- Job: the post of a probe stand on a heated laboratory stirrer. A clamp head slides and swings on it and carries the arm with the probe.
- Datum: the top face of a fixed M6 coupling nut. Its thread is free for 10.8 mm below the datum; another stud fills the rest.
- A sleeve surrounds the post from the datum to 5 mm above it, with a bore of 8.2 mm widening to 8.3 mm.
- The clamp head is 19 mm tall and goes on from above. Its bore is 8.2 mm at the top and 8.6 mm at the bottom. Its centre is normally 178 mm above the datum, and users raise it by up to 15 mm. The whole bore must stay on the post.
- A thumbscrew in the head presses on the post with about 560 N.
- Load: a 3 N sideways knock at the top must not leave it bent.
- A storage shelf lies 282 mm above the datum.
- It is wiped with 70% ethanol.
- 4,000 a year.

The head's bore sets the diameter: 8 mm bar slides through 8.2 mm with 0.2 mm of play. I use bright bar in stainless 303, which bears ethanol and cuts cleanly. The drawn surface serves as the sliding face, so only the ends are turned.

With the head raised 15 mm, its top is 178 + 9.5 + 15 = 202.5 mm above the nut. The post is 206 mm long above its shoulder and keeps its full diameter to 203.5 mm. The last 2.5 mm taper to 5 mm across, so that the head finds its way on.

The M6 stud is 9 mm long and stops 1.8 mm short of the stud below, so the shoulder seats first. A relief 2 mm long and 4.6 mm across lets the shoulder come down fully on the nut.

That relief is the weakest section. The knock gives 3 N x 208 mm / 9.6 mm³ = 65 MPa, well below the steel's yield. The top moves about 0.2 mm and springs back.

CAD program (OpenSCAD, mm):

```openscad
// Upright.

$fn = 96;

TOP_Z = 100;
ROD_D = 8;
ROD_TOP = 324;
ROD_THREAD = 6;
ROD_STUD = 9;
RELIEF_D = 4.6;
RELIEF_L = 2;
SOCKET_NUT_H = 18;
ROD_Z = TOP_Z + SOCKET_NUT_H;
ROD_L = ROD_TOP - ROD_Z;

// A solid of revolution from [r, z] corners.
module turned(points) {
    rotate_extrude()
        polygon(points);
}

r = ROD_D / 2;
m = ROD_THREAD / 2;
relief = RELIEF_D / 2;

turned([
    [0, -ROD_STUD],
    [m - 0.7, -ROD_STUD],
    [m, 0.7 - ROD_STUD],
    [m, -RELIEF_L],
    [relief, -RELIEF_L],
    [relief, 0],
    [r, 0],
    [r, ROD_L - 2.5],
    [r - 1.5, ROD_L],
    [0, ROD_L]
]);
```
